The satellite receiver of a drone, which also contains its compass, has to sit high under the plastic cover, away from the power wiring. Please design its support.

Looking down from the machine's centre, two posts stand at x = ±45, y = 26. They have M3 threads in their tops and hexagons 5.5 mm across flats. The receiver is a disc of 44 mm, 13 mm high and 28 g, centred at x = 0, y = 42, and stands on a 36 mm round adhesive pad, 1 mm thick. The flight controller's top is 6 mm below the tops of the posts, and its leads run beside it, so cover no more of it than you must.

Nothing near the compass may be magnetic, and metal under the aerial is unwelcome. We make 200 machines a year.

The receiver weighs 0.3 N, so the material is chosen for the compass and aerial rather than for strength. Phenolic laminate is neither magnetic nor conductive. As a flat 2 mm sheet it is simply drilled and routed, without a tool of its own.

The shape joins the two things it must reach. A strip 12 mm wide runs between the posts, with round ends and 3.4 mm holes at x = ±45. A disc of 48 mm, centred at y = 42, carries the receiver with a 2 mm margin all round. The inner corners where disc and strip meet have 4 mm radii, so no sharp notch starts a crack and the router's cutter can follow them.

The rest is left open, which keeps most of the flight controller and its leads in reach.

CAD program (CadQuery, mm):

```python
"""Antenna shelf."""

import cadquery as cq

CLEAR = {3: 3.4, 4: 4.5}
PLATE_T = 2
PLATE_R = 4
STACK_AT = [(x, y) for y in (-26, 26) for x in (-45, 45)]
SHELF_W = 12
GPS_Y = 42
GPS_D = 44

disc_r = GPS_D / 2 + 2

shelf = (
    cq.Workplane("XY")
    .center(0, STACK_AT[-1][1])
    .slot2D(2 * STACK_AT[-1][0] + SHELF_W, SHELF_W)
    .extrude(PLATE_T)
)
disc = cq.Workplane("XY").center(0, GPS_Y).circle(disc_r).extrude(PLATE_T)

# round the corners where the disc meets the bar
shelf = (
    shelf.union(disc)
    .edges("|Z")
    .edges(cq.selectors.BoxSelector((-disc_r, 0, 0), (disc_r, GPS_Y - 1, PLATE_T)))
    .fillet(PLATE_R)
)

shelf = (
    shelf.faces(">Z")
    .workplane(origin=(0, 0, 0))
    .pushPoints(STACK_AT[2:])
    .hole(CLEAR[3])
)

result = shelf
```
